A coupling housing on a robot's deck is 586 mm wide, 788 mm long and has walls 105 mm high between deck and lid. In the middle of its front, a V-shaped funnel 88 mm wide and 140 mm deep catches a trolley's 24 mm guide pin, which pushes sideways with 570 N near the top edge, where a separate plate backs the wall. This part is the left half of the enclosure. It meets the right half at the funnel's tip and again in the rear, where the middle must stay whole for a key hole in the right half. In front it takes a 22.3 mm push button 240 mm left of centre and 66 mm up, cable mounts on M4 screws at 265 left, 17 up and 195 left, 66 up, and on the funnel's slope two M4 screws 45 and 125 mm from the tip, 76 mm up. 150 are needed yearly.

The wall is mostly a skin, since the backing plate takes the pin's push. So 2 mm mild steel is enough, laser-cut as one strip about 1.4 m long with every hole already in it.

One strip makes funnel side, front, left side and part of the rear, which leaves only two upright seams for the whole housing. The funnel's edge is bent tight, at 2 mm inside radius. The two outer corners are rolled at 18 mm inside, so that nobody meets a sharp corner at deck height.

The rear seam lies 40 mm left of the centre line, which keeps the key hole clear of the weld. The funnel side leans 17.4° from the centre line, as 44 mm over 140 mm gives. Button and mounts get plain 22.3 and 4.5 mm holes, and powder coating follows the welding.

The part in build123d (millimetres):

```python
"""Left module wall."""

from math import atan2, cos, degrees, radians, sin, tan
from build123d import *

SIDES = (-1, 1)
CLEAR = {3: 3.4, 4: 4.5, 5: 5.5, 6: 6.6, 8: 9, 10: 11}  # clearance holes
BUTTON_HOLE = 22.3
DECK_Z = 382
DECK_T = 10
MODULE_X, MODULE_Y, MODULE_R, MODULE_T, LID_Z = 293, 394, 20, 2, 497
MODULE_Z = DECK_Z + DECK_T
FUNNEL_W, FUNNEL_DEPTH = 88, 140
WALL_SCREWS = [(-265, 409), (-195, 458), (265, 409)]
FUNNEL_LEAN, FUNNEL_SCREW_Z, FUNNEL_SCREWS = degrees(atan2(FUNNEL_W / 2, FUNNEL_DEPTH)), 468, (45, 125)  # from the apex
BUTTON_Z = 458
YELLOW_X = -240
REAR_SEAM = -40
RIGHT = (1, 0, 0)
FRONT = (0, -1, 0)
CUT = Mode.SUBTRACT
LOW = (Align.CENTER, Align.CENTER, Align.MIN)


def rod(d, z0, z1, places=((0, 0),), plane=Plane.XY, mode=Mode.ADD):
    """Cylinders along the plane's normal."""
    with Locations(*[plane.location * Pos(x, y, min(z0, z1)) for x, y in places]):
        Cylinder(d / 2, abs(z1 - z0), align=LOW, mode=mode)


def bore(d, z0, z1, places=((0, 0),), plane=Plane.XY):
    rod(d, z0, z1, places, plane, CUT)


def folded(path, t, r):
    """The section of a sheet t thick, bent at inside radius r along the middle line path."""
    with BuildSketch() as sketch:
        with BuildLine():
            FilletPolyline(*path, radius=[v + t / 2 for v in r] if isinstance(r, list) else r + t / 2)
        trace(line_width=t)
    return sketch.sketch


def prism(sketch, z0, z1, plane=Plane.XY, mode=Mode.ADD):
    extrude(plane.offset(z0) * sketch, amount=z1 - z0, dir=plane.z_dir, mode=mode)


ACROSS = Plane(origin=(0, 0, 0), x_dir=RIGHT, z_dir=FRONT)  # x across, z up, seen from the front
APEX_Y = FUNNEL_DEPTH - MODULE_Y
FUNNEL_FACES = [Plane((0, APEX_Y, FUNNEL_SCREW_Z), (side * sin(radians(FUNNEL_LEAN)), -cos(radians(FUNNEL_LEAN)), 0), (-side * cos(radians(FUNNEL_LEAN)), -sin(radians(FUNNEL_LEAN)), 0)) for side in SIDES]
FUNNEL_HOLES = [(u, 0) for u in FUNNEL_SCREWS]


def module_wall(hand):
    """Half of the housing, from the funnel's apex to the seam in the rear."""
    x, y = MODULE_X - MODULE_T / 2, MODULE_Y - MODULE_T / 2
    lean = radians(FUNNEL_LEAN)
    apex = (MODULE_T / 2 * cos(lean), APEX_Y + MODULE_T / 2 * sin(lean))
    path = [apex, (apex[0] + (apex[1] + y) * tan(lean), -y), (x, -y), (x, y), (hand * REAR_SEAM, y)]
    with BuildPart() as part:
        prism(folded([(hand * u, v) for u, v in path], MODULE_T, [MODULE_T, MODULE_R - MODULE_T, MODULE_R - MODULE_T]), 0, LID_Z - MODULE_Z)
        bore(CLEAR[4], -MODULE_T, 0, FUNNEL_HOLES, Plane(Pos(0, 0, -MODULE_Z) * FUNNEL_FACES[hand > 0].location))
        bore(CLEAR[4], MODULE_Y - MODULE_T, MODULE_Y, [(u, z - MODULE_Z) for u, z in WALL_SCREWS if hand * u > 0], ACROSS)
    return part.part


with BuildPart() as part:
    add(module_wall(-1))
    bore(BUTTON_HOLE, MODULE_Y - MODULE_T, MODULE_Y, [(YELLOW_X, BUTTON_Z - MODULE_Z)], ACROSS)

result = part.part
```
